- Job: stops the front edge of a glass plate and sets the height of its coated top, whatever the plate's thickness. Springs push the plate up from below.
- Datum: coated surface z = 0; front face of the stage plate y = 0, with y to the rear; x from the middle of this part.
- Plate: 100 mm wide, 200 mm long. The stop at the rear is at y = 202.5 and overhangs the plate. The user pushes the plate back against it, lowers the front and draws the plate forward.
- Stage plate: its front edge spans z -19 to -9.5, with M3 threads at x ±18, z -12.5 and x 30, z -15.5.
- Spring force here: up to 10 N.
- Room: x -53 to 52; 20 mm forward; at most 2 mm above the coating, where a spray head passes.
- Solvent drips. One per machine, 200 a year.

Because the coating is the reference, the part needs a downward-facing lip exactly at z = 0. A milled 6061 bar gives that face and the back face in one piece; folded sheet would put a bend radius just where the plate's edge has to sit. The bar is anodised.

The lip's depth follows from loading. Pushed fully back, the plate leaves 202.5 - 200 = 2.5 mm at the front. A lip of 1.5 mm lets its edge pass with 1 mm to spare, and covers it by 1.5 mm once it is drawn forward.

The lip is 1 mm thick, so it stays below the spray head. If the plate bears on only 10 mm of it, 10 N at 1.5 mm gives 15 N mm on 1.67 mm³, or 9 MPa.

The body is 101 mm long, 24 mm high and 6 mm thick. That depth takes countersunk M3 heads flush, so no screw stands out in front.

The part in build123d (millimetres):

```python
"""Waste ledge."""

from build123d import *

UP = (0, 0, 1)
FORE = (0, -1, 0)
CLEAR = {3: 3.4, 4: 4.5, 6: 6.6}
LAYER_Z = 172
LEDGE_T = 6
LEDGE_Z = (149, 173)
FRONT_LIP = 1.5
WASTE_LEDGE = (-55, 46)
WASTE_LEDGE_SCREWS = [(-18, 159.5), (18, 159.5), (30, 156.5)]


def at(point, way=UP, x=None):
    """A place whose z points along way."""
    return Plane(origin=point, x_dir=x, z_dir=way).location


def prism(plane, corners, height, mode=Mode.ADD, draft=0):
    """Extrudes an outline along the plane's normal; a corner's third number is its radius."""
    with BuildSketch(plane) as sketch:
        with BuildLine():
            Polyline(*[c[:2] for c in corners], close=True)
        make_face()
        for x, y, r in (c for c in corners if len(c) > 2 and c[2]):
            fillet(sketch.vertices().sort_by_distance((x, y, 0))[0], r)
    extrude(sketch.sketch, height, dir=plane.z_dir, taper=draft, mode=mode)


def pins(points, way, d, length, mode=Mode.ADD):
    with Locations(*[at(p, way) for p in points]):
        Cylinder(d / 2, length, align=(Align.CENTER, Align.CENTER, Align.MIN), mode=mode)


def holes(points, way, d, depth):
    """Holes into the face that looks along way."""
    pins(points, -Vector(way), d, depth, Mode.SUBTRACT)


def countersunk(points, way, d, across_mouth):
    """A 90 degree cone at the mouth of holes of d."""
    with Locations(*[at(p, -Vector(way)) for p in points]):
        Cone(across_mouth / 2, d / 2, (across_mouth - d) / 2, align=(Align.CENTER, Align.CENTER, Align.MIN), mode=Mode.SUBTRACT)


span = WASTE_LEDGE
screws = WASTE_LEDGE_SCREWS
lip = FRONT_LIP
ramp = None

low, top, half = LEDGE_Z[0] - LAYER_Z, LEDGE_Z[1] - LAYER_Z, (span[1] - span[0]) / 2
tip = [(lip - ramp[0], 0), (lip, ramp[1])] if ramp else [(lip, 0)]
with BuildPart() as bar:
    prism(Plane.YZ.offset(-half), [(-LEDGE_T, low), (0, low), (0, 0), *tip, (lip, top), (-LEDGE_T, top)], 2 * half)
    points = [(x, -LEDGE_T, z - LAYER_Z) for x, z in screws]
    holes(points, FORE, CLEAR[3], LEDGE_T)
    countersunk(points, FORE, CLEAR[3], 6.72)  # ISO 10642

result = bar.part
```
